This plate carries an actuator's motor and gear pins; 6,000 a year. Origin: the screw's axis, on the motor's mounting face; y toward the motor, rear is minus z.

- Housing: floor at z = 0, 28 mm pilot bore, M5 at (±29, 26.5), 3 mm dowel at (8, -16.5). Four M5 tube screws pass at (±16.5, ±16.5).
- Screw bush: 23 mm outside, z = -8 to 7.
- Motor at (0, 70): 1.75 kg, 130 mm long, otherwise unsupported, idling at 62 Hz; spigot 22 x 2.5, M5 at x = ±20.
- Brake drum behind it: 22 mm outside, z = -15.7 to -2.7. It must stay tight when hot.
- Gear pins, 5.98 mm, at (-12.01, 34.87) and (11.17, 50.58); their gears' bushes run against z = -6.75.
- A 42.4 mm wheel turns on the first pin from z = -8 rearward, a 28 mm disc on the second from z = -17, behind a 17.6 mm pinion.
- A five-core ribbon with its plug crosses the front face from y = 15 to 38. The plug, 8 mm wide, lies from y = 15 to 21.9, down to z = -2.2, and reaches forward through the housing's floor.

Stiffness and true gear centres decide this plate. It is die-cast in A380, then faced and bored in one set-up, so that the bores for pins, drum, motor and bush share one chucking.

The plate is 4 mm thick. The hub is machined to 27.96 mm to pilot in the housing, and bored to 23 for the bush. The pins press into 5.95 mm bores in raised bosses. The drum's seat is 21.95 mm, so 0.05 mm of press remains to cover the aluminium's greater growth.

A flat 4 mm plate would let the motor nod, so ribs 3 mm wide run from the drum's boss to the housing screws and the hub. Under the large wheel they are only 3 mm high and clear it by 1 mm. On the other side a forked rib rises 11.7 mm, level with the boss, and clears the disc by 1.3 mm. The first mode must be measured against 62 Hz.

A groove 8.6 x 2.2 mm takes the plug and sinks the ribbon below the face.

The part in build123d (millimetres):

```python
"""Gear plate."""

from math import acos, atan2, cos, degrees, dist, hypot, radians, sin
from build123d import *

def polar(radius, angle, centre=(0, 0)):
    return (centre[0] + radius * cos(radians(angle)), centre[1] + radius * sin(radians(angle)))


def heading(start, end):
    return degrees(atan2(end[1] - start[1], end[0] - start[0]))


def both_sides(*points):
    return [(side * x, y) for x, y in points for side in (1, -1)]


CLEARANCE = {3: 3.4, 4: 4.5, 5: 5.5}
CORE_DRAFT = 2
ROOT_R = 1
FLOOR_Z = 26
PLATE_SCREWS = both_sides((29, 26.5))
PLATE_DOWEL = (8, -16.5)
DOWEL_D = 3
PIN_BOSS_D = 11
TUBE_W = 44
TUBE_R = 5.5
PORT_AT = TUBE_W / 2 - TUBE_R
PORTS = both_sides((PORT_AT, PORT_AT), (PORT_AT, -PORT_AT))
PINION, WHEEL_1, PINION_2, WHEEL_2 = (0.8, 14, 0.3), (0.8, 42, -0.3), (1, 15, 0.3), (1, 41, -0.3)
PINION_3, OUTPUT_GEAR = (1.25, 13, 0.35), (1.25, 46, -0.35)


def centre_distance(one, other):
    return one[0] * (one[1] + other[1]) / 2


SCREW_AT, MOTOR_AT = (0, 0), (0, 70)
PIN_2_AT = polar(centre_distance(PINION_3, OUTPUT_GEAR), 109)
SPAN, ARM_2, ARM_1 = dist(PIN_2_AT, MOTOR_AT), centre_distance(PINION_2, WHEEL_2), centre_distance(PINION, WHEEL_1)
PIN_1_AT = polar(ARM_2, heading(PIN_2_AT, MOTOR_AT) - degrees(acos((SPAN**2 + ARM_2**2 - ARM_1**2) / (2 * SPAN * ARM_2))), PIN_2_AT)
CLUSTER_END_Z, CLUSTER_PLAY = 18, 0.25
GEAR_PIN_D = 6
GEAR_PIN_UNDER = 0.02
GEAR_BUSH_FLANGE = (12, 1)
PLATE_T, PLATE_W, PLATE_FOOT, PLATE_EAR = 4, 57, 46, 4.9
PLATE_RIB, RIB_RAMP = (3, 3), (24, 36)  # width and least height; the tall rib rises from y, to y
RIB_FOOT, RIB_KNEE, RIB_FORK = (21.5, 22), (26.7, 62), 0.75  # between the plate's screws; at its rim; share of that way at which a branch from the hub joins
RIB_END_Y, RIB_BOSS_X = 74, 10  # past the motor's screw; in the drum's boss
PLATE_Z = FLOOR_Z - PLATE_T
PLATE_PIN_Z = CLUSTER_END_Z + GEAR_BUSH_FLANGE[1] + CLUSTER_PLAY
HUB_D, HUB_Z, HUB_END_Z = 28, 18, 33  # carries the screw's bush and pilots the plate
SCREW_BUSH_D = 23
WIRE_GROOVE = (8.6, 2.2, 14.9, 38)  # seats the ribbon and its plug: width, depth, from y, to y
MOTOR_SPIGOT = (22, 2.5)
HUB_PILOT_D, SPIGOT_BORE = HUB_D - 0.04, MOTOR_SPIGOT[0] + 0.03  # slip fits
PIN_BORE = GEAR_PIN_D - GEAR_PIN_UNDER - 0.03
DOWEL_BORE = DOWEL_D - 0.02
MOTOR_SCREWS = [polar(20, angle, MOTOR_AT) for angle in (0, 180)]
DRUM_D = 22
DRUM_L = 13
DRUM_BOSS_D = 25.6
BRAKE_PLAY = 0.2
DRUM_Z, DRUM_SEAT_D = FLOOR_Z - MOTOR_SPIGOT[1] - BRAKE_PLAY - DRUM_L, DRUM_D - 0.05  # an H7 seat that stays tight when hot


def broken(points):
    """A turned outline of (diameter, z) or (diameter, z, chamfer), with its chamfers drawn in."""
    out = []
    for k, (d, z, *edge) in enumerate(points):
        if not edge:
            out.append((d, z))
            continue
        for near in (points[k - 1], points[k + 1]):
            run = hypot((near[0] - d) / 2, near[1] - z)
            out.append((d + (near[0] - d) * edge[0] / run, z + (near[1] - z) * edge[0] / run))
    return out


def half_section(outside, inside=()):
    """Half the section of a round piece; both outlines run toward +z."""
    points = []
    for d, z in broken(outside) + broken(list(inside))[::-1]:
        if not points or dist(points[-1], (d / 2, z)) > 1e-6:
            points.append((d / 2, z))
    with BuildSketch(Plane.XZ) as sketch:
        Polygon(*points, align=None)
    return sketch.sketch


def discs(places, d, z):
    with BuildSketch(Plane.XY.offset(z)) as sketch:
        with Locations(*places):
            Circle(d / 2)
    return sketch.sketch


def rounded(width, height, radius, z, centre=(0, 0)):
    with BuildSketch(Plane.XY.offset(z)) as sketch:
        with Locations(centre):
            RectangleRounded(width, height, radius)
    return sketch.sketch


def bar(start, end, width, z):
    with BuildSketch(Plane.XY.offset(z)) as sketch:
        with Locations(((start[0] + end[0]) / 2, (start[1] + end[1]) / 2)):
            SlotCenterToCenter(dist(start, end), width, rotation=heading(start, end))
    return sketch.sketch


def plate_ribs():
    """They carry the overhung motor to the plate's screws and hub. Two stay low under the second wheel; the forked one rises to the end of the drum's boss."""
    back, (width, low), tall, (knee_x, knee_y) = -PLATE_T, PLATE_RIB, PLATE_Z - DRUM_Z, RIB_KNEE
    hub, fork = (HUB_D - width / 2) / 2, [foot + RIB_FORK * (knee - foot) for foot, knee in zip(RIB_FOOT, RIB_KNEE)]
    with BuildSketch(Plane.XY.offset(back)) as side:
        for end in (RIB_FOOT, (knee_x, RIB_END_Y), (RIB_BOSS_X, knee_y)):
            add(bar(RIB_KNEE, end, width, 0))
    with BuildPart() as ribs:
        with BuildSketch(Plane.XY.offset(back)) as forked:
            add([side.sketch_local, bar(polar(hub, heading(SCREW_AT, fork)), fork, width, 0)])
            fillet([v for v in forked.vertices() if RIB_RAMP[1] < v.Y < fork[1] - width], width / 2)
        extrude(amount=-tall, taper=CORE_DRAFT)
        with BuildSketch(Plane.YZ):
            Polygon((0, back - low), (RIB_RAMP[0], back - low), (RIB_RAMP[1], back - tall), (0, back - tall), align=None)
        extrude(amount=PLATE_W / 2, mode=Mode.SUBTRACT)
        extrude(side.sketch.mirror(Plane.YZ), amount=low, dir=(0, 0, -1), taper=CORE_DRAFT)
        extrude(bar((0, hub), (0, MOTOR_AT[1] - DRUM_BOSS_D / 2), width, back), amount=-low, taper=CORE_DRAFT)
    return ribs.part


def plate_blank(stock=0):
    """The gear plate as cast, with z = 0 on the face that takes the motor."""
    back, (ear_x, foot_top) = -PLATE_T, PLATE_SCREWS[0]
    with BuildPart() as plate:
        with BuildSketch(Plane.XY.offset(stock)) as outline:
            side = [(PLATE_FOOT / 2, -PLATE_FOOT / 2), (PLATE_FOOT / 2, PORT_AT - 4), (ear_x + PLATE_EAR, foot_top - PLATE_EAR), (ear_x + PLATE_EAR, foot_top + PLATE_EAR),
                    (PLATE_W / 2, foot_top + 2.5 * PLATE_EAR), (PLATE_W / 2, MOTOR_AT[1] + PLATE_W / 2)]
            Polygon(*side, *[(-x, y) for x, y in side[::-1]], align=None)
            fillet(outline.vertices().group_by(Axis.Y)[-1], PLATE_W / 2 - 4)
            fillet([v for v in outline.vertices() if v.Y < MOTOR_AT[1]], 5)
        extrude(amount=back - stock, taper=CORE_DRAFT)
        extrude(discs([SCREW_AT], HUB_D - 0.6, HUB_Z - FLOOR_Z), amount=PLATE_Z - HUB_Z, taper=-CORE_DRAFT)
        extrude(discs([SCREW_AT], HUB_PILOT_D + 2 * stock, HUB_END_Z - FLOOR_Z + stock), amount=FLOOR_Z - HUB_END_Z - stock, taper=-CORE_DRAFT if stock else 0)
        extrude(discs([PIN_1_AT, PIN_2_AT], PIN_BOSS_D + 1, PLATE_PIN_Z - FLOOR_Z), amount=PLATE_Z - PLATE_PIN_Z, taper=-2 * CORE_DRAFT)
        extrude(discs([MOTOR_AT], DRUM_BOSS_D, DRUM_Z - FLOOR_Z), amount=PLATE_Z - DRUM_Z, taper=-CORE_DRAFT)
        fillet([wire.edge() for wire in plate.faces().filter_by(Plane.XY).filter_by(lambda face: abs(face.center().Z - back) < 0.01)[0].inner_wires() if len(wire.edges()) == 1], ROOT_R)
        add(plate_ribs())
        width, depth, low, high = WIRE_GROOVE
        extrude(rounded(width, high - low, 0.5, -depth, (0, (low + high) / 2)), amount=depth + stock, taper=-CORE_DRAFT, mode=Mode.SUBTRACT)
    return plate.part


def plate_holes():
    return [([MOTOR_AT], DRUM_SEAT_D), ([PIN_1_AT, PIN_2_AT], PIN_BORE), ([PLATE_DOWEL], DOWEL_BORE), (PORTS + PLATE_SCREWS + MOTOR_SCREWS, CLEARANCE[5])]


low, high = HUB_Z - FLOOR_Z, HUB_END_Z - FLOOR_Z
with BuildPart() as plate:
    add(plate_blank())
    chamfer(plate.faces().sort_by(Axis.Z)[-1].edges(), 0.4)
    revolve(half_section([(0, low), (SCREW_BUSH_D, low), (SCREW_BUSH_D, high - 0.4), (SCREW_BUSH_D + 0.8, high), (0, high)]), Axis.Z, mode=Mode.SUBTRACT)
    for places, d in plate_holes():
        extrude(discs(places, d, 0), amount=DRUM_Z - FLOOR_Z, mode=Mode.SUBTRACT)
    extrude(discs([MOTOR_AT], SPIGOT_BORE, 0), amount=DRUM_Z + DRUM_L - FLOOR_Z, mode=Mode.SUBTRACT)

result = plate.part
```
